A cabinet door is opened by a lever that folds flat into a dish, swings out by 32 degrees, then turns a spindle through 90. Sizes run along the lever from the spindle's axis and out from the door's face.

- Spindle head: 17 diameter, top at 13.5, with a 4 mm cross pin at 10. The lever pivots on the pin.
- The dish's surface is at 2.5; swung out, the lever must rest on it behind the pin.
- Cheeks on the dish stand 23.6 apart, from 22.5 to 77.5. Folded, the lever's sides lie on two rests at 72 along, 5 out.
- Two sprung nibs click into the lever's sides at 50 along, 12 out. They are cones, about 2.5 across where they enter.
- Cam lock at 87: barrel 12 with flats 10.6, head 15 seated at 20 out, nut 16 wide whose face is 17.5 out.
- The door may be pulled with 200 N at the lever's tip.
- Handled daily, indoors. 60,000 a year.

The lever is a hollow shell with a lock seat, a pivot and a bevelled heel, made 60,000 times a year. Zinc die casting gives all that in one shot; the cross holes are drilled after.

It is 22.8 wide, which leaves 0.4 to each cheek. The hollow, over 17 wide inside, takes the spindle's head and the lock's nut. The sides are about 2.4 thick and the top 2.5, as the lock needs. It reaches 100 from the spindle, just past the lock's head, so the tip stands free of the cheeks to be gripped.

Behind the pin a 14.5 heel is bevelled at 32 degrees and lands flat on the dish. Swung out, 200 N × 85 mm = 17 N·m bends the section at the pin's 4.2 bore, at about 100 MPa, roughly half of what cast zinc yields at.

Holes of 2.8 take the nibs. It is powder coated.

The part in CadQuery (millimetres):

```python
"""Handle lever."""

import cadquery as cq

LOCK_D = 12
LOCK_FLATS = 10.6
LEVER_W, LEVER_L, LEVER_HEEL, LEVER_Z, LEVER_LIFT, HANDLE_LOCK_Y = 22.8, 100, 14.5, (5, 20), 32, -87
LEVER_PIN_Z = 10
LEVER_BORE = 4.2
NIB_Y = -50
NIB_Z = 12
NIB_SEAT = 2.8


def punch(body, size, place):
    """Cut a round hole across the lever, at a (y, z) place."""
    return body.cut(cq.Workplane("YZ").center(*place).circle(size / 2).extrude(LEVER_W, both=True))


def pad(z, height, size, place, r, draft):
    """A drafted block with corner radius r."""
    outline = cq.Sketch().rect(*size).vertices().fillet(r)
    return cq.Workplane("XY", origin=(*place, z)).placeSketch(outline).extrude(height, taper=draft)


def lock_hole(y, z):
    plane = cq.Workplane("XY", origin=(0, y, z))
    flats = plane.rect(LOCK_FLATS + 0.2, 2 * LOCK_D).extrude(3, both=True)
    return plane.circle(LOCK_D / 2 + 0.1).extrude(3, both=True).intersect(flats)


DISH_T = 2.5


def lever_hollow():
    hollow = pad(LEVER_Z[0], LEVER_Z[1] - LEVER_Z[0] - 2.5, (LEVER_W - 4.6, LEVER_L + LEVER_HEEL - 4.6), (0, (LEVER_HEEL - LEVER_L) / 2), r=6, draft=2.2)
    hollow = hollow.faces(">Z").edges().fillet(0.8)
    heel = (  # the heel lands flat on the dish
        cq.Workplane("XY")
        .box(2 * LEVER_W, 20, 10, centered=(True, False, False))
        .translate((0, 0, DISH_T - LEVER_PIN_Z - 10))
        .rotate((0, 0, 0), (1, 0, 0), LEVER_LIFT)
        .translate((0, 0, LEVER_PIN_Z))
    )
    return hollow.union(heel)


def lever_casting():
    lever = pad(LEVER_Z[0], LEVER_Z[1] - LEVER_Z[0], (LEVER_W, LEVER_L + LEVER_HEEL), (0, (LEVER_HEEL - LEVER_L) / 2), r=1, draft=1)
    lever = lever.faces(">Z").edges().fillet(0.6)
    return lever.cut(lever_hollow()).cut(lock_hole(HANDLE_LOCK_Y, LEVER_Z[1]))


lever = lever_casting()
lever = punch(lever, LEVER_BORE, (0, LEVER_PIN_Z))
lever = punch(lever, NIB_SEAT, (NIB_Y, NIB_Z))

result = lever
```
